A white, open-fronted tabletop case holds a turning sphere on a level line. This is the case's right side wall.

- It stands between floor and roof, which are 300 mm apart and 140 mm deep, and is cemented to both.
- A 2 mm back panel lies behind it, with notches 30.2 mm high centred 100 mm above and below the wall's mid-height. They must locate the wall.
- Datum: the axis of a 6 mm rod that passes through the wall at mid-depth, 208 mm above the wall's foot.
- Five motor leads pass 8 mm in front of the rod and 4 mm below it. Their plug, 13.2 x 4.9 mm, must go through during assembly.
- A printed stop on the outside guides the rod. It will be shaped to fill whatever opening the wall has, with a sleeve that needs 2 mm of room all round the rod. One M3 screw, 12 mm below the rod, holds it and reaches 5 mm into the wall.
- The roof puts up to 17 N on the wall.
- Five a year, for dry rooms.

The wall needs a clean white face, a cemented edge and a thread, so I laser-cut it from 5 mm acrylic. The load hardly matters: 17 N on 140 x 5 mm is 0.02 MPa. The thickness comes from the screw, which gets its full 5 mm of thread.

Rod and leads lie only 9 mm apart, so two holes would leave a thin bridge, and the leads' hole would still have to pass the plug. One slanted slot serves both. It is 10 mm wide, the rod plus 2 mm on each side for the stop's sleeve, and 18.9 mm long, so the 13.2 mm plug goes through. About 4 mm of acrylic remains between slot and screw thread.

Two tabs, 30 mm high and 2 mm long, enter the back panel's notches and end flush with its rear face. They set the wall's height and hold it square while the cement dries. The M3 hole is cut at 2.5 mm and tapped afterwards: a 3 mm hole would leave the tap nothing to cut and the screw no hold.

The part in build123d (millimetres):

```python
"""Right wall. One slot takes the rod and the motor's leads, and passes their plug.

The origin is the middle of the inner face, y points up, and the rod's axis is at (0, 58).
AXIS_Z and LEAD_HOLE_Z count from the underside of the case, 5 below the wall's foot.
"""

from build123d import *

CASE_H = 310
CASE_D = 140
PANEL_T = 5
BACK_T = 2
WALL_H = CASE_H - 2 * PANEL_T
TAB_W = 30
TAB_PITCH = 200
AXIS_Z = 213
LEAD_HOLE_Y, LEAD_HOLE_Z = -8, 209
SPIGOT_T = 2
STOP_SCREW_DROP = 12
M3_TAP_D = 2.5  # tapped M3 after cutting
ROD_D = 6
ROD_SLOT_W = ROD_D + 2 * SPIGOT_T
ROD_TO_LEAD = Vector(LEAD_HOLE_Y, LEAD_HOLE_Z - AXIS_Z)
STOP_SCREW_AT = (0, AXIS_Z - STOP_SCREW_DROP - CASE_H / 2)


def panel_sketch(length):
    """One side of the frame: x runs from front to back, where two tabs enter the back panel."""
    with BuildSketch() as outline:
        Rectangle(CASE_D, length)
        with Locations(((CASE_D + BACK_T) / 2, 0)), GridLocations(0, TAB_PITCH, 1, 2):
            Rectangle(BACK_T, TAB_W)
    return outline.sketch


with BuildPart() as wall:
    extrude(panel_sketch(WALL_H), PANEL_T)
    with BuildSketch(), Locations((0, AXIS_Z - CASE_H / 2)):
        SlotCenterPoint(ROD_TO_LEAD / 2, ROD_TO_LEAD, ROD_SLOT_W)
    extrude(amount=PANEL_T, mode=Mode.SUBTRACT)
    with Locations(STOP_SCREW_AT):
        Hole(M3_TAP_D / 2)

result = wall.part
```
